Two uprights carry the chassis of a welding positioner, which a crane sets at one of four heights. This is one upright. Heights are from the floor; x runs along the machine from the upright's centre.

- Locking pins of 40 mm cross it at x = ±112.5 mm, at heights 460, 620, 780 and 940 mm. Each runs in a steel sleeve, 48.3 mm outside, which the upright must hold.
- The worst pin brings 118 kN. Bending along x reaches 24 kN·m.
- The chassis slides over it in a guide with 439.2 mm clear along x and 119.3 mm across. Nothing may stand proud.
- Base plates meet its front and rear faces from 13 to 175 mm high.
- At the lowest setting the chassis roof is at 1,054 mm, and must be able to drop 5 mm more while pins are lined up.
- Painted, in a welding shop; 120 a year.

Bending along x sets the section, so the long side lies that way: rectangular tube, 431.8 by 114.3 mm with a 4.76 mm wall, in S355. At a row of open holes its section modulus is about 411,000 mm³, so 24 kN·m gives 58 MPa. The tube leaves 3.7 mm a side along x and 2.5 mm across.

The pins are harder on it than the bending. Bearing straight on two thin walls, 118 kN would press with 118,000/(2 × 4.76 × 40) = 310 MPa. The sleeves therefore pass through both walls and are welded to them. Each 48.5 mm hole opens to 55.5 mm at the outer face; this bevel takes a groove weld that can be ground flush for the guide.

This is not a stock tube: the size is not a standard one, and rolled corners on a 4.76 mm wall are at most about 14 mm in radius, not 25. At 120 a year it is folded from plate as two channels, 431.8 mm wide with legs of 57.15 mm. Full-penetration butt welds join them down the middle of the front and rear faces, and are ground flush outside for the guide. Sawing to length, jig drilling and countersinking follow. It runs from 45 to 1,046 mm above the floor, which leaves the chassis 8 mm to drop below its lowest setting.

The model, in CadQuery:

```python
"""Post."""

import cadquery as cq

SIDE_TOP = 1214
POST_X = 837
POST_W = 431.8
POST_D = 114.3
POST_R = 25
POST_FOOT = 45
POST_WALL = 4.76
SLEEVE_HOLE = 48.5
SLEEVE_BEVEL = 3.5  # the sleeve's groove weld fills it, and is ground flush
STEP = 160
PIN_Z = 460
PIN_SPAN = 225
OVERTRAVEL = 8  # below the lowest step, so that its pins always go in; then the top plate lands on the posts
POST_TOP = SIDE_TOP - STEP - OVERTRAVEL
POST_ROWS = [PIN_Z + k * STEP for k in range(4)]
PIN_X = (POST_X - PIN_SPAN / 2, POST_X + PIN_SPAN / 2)

bore = (
    cq.Workplane("XY", origin=(0, 0, POST_FOOT))
    .rect(POST_W - 2 * POST_WALL, POST_D - 2 * POST_WALL)
    .extrude(POST_TOP - POST_FOOT)
    .edges("|Z")
    .fillet(POST_R - POST_WALL)
)
post = (
    cq.Workplane("XY", origin=(0, 0, POST_FOOT))
    .rect(POST_W, POST_D)
    .extrude(POST_TOP - POST_FOOT)
    .edges("|Z")
    .fillet(POST_R)
    .cut(bore)
)
for side in (-1, 1):
    face = cq.Plane(origin=(0, side * POST_D / 2, 0), xDir=(-side, 0, 0), normal=(0, side, 0))
    post = (
        post.copyWorkplane(cq.Workplane(face))
        .pushPoints([(x - POST_X, z) for x in PIN_X for z in POST_ROWS])
        .cskHole(SLEEVE_HOLE, SLEEVE_HOLE + 2 * SLEEVE_BEVEL, 90, depth=POST_R)
    )

result = post
```
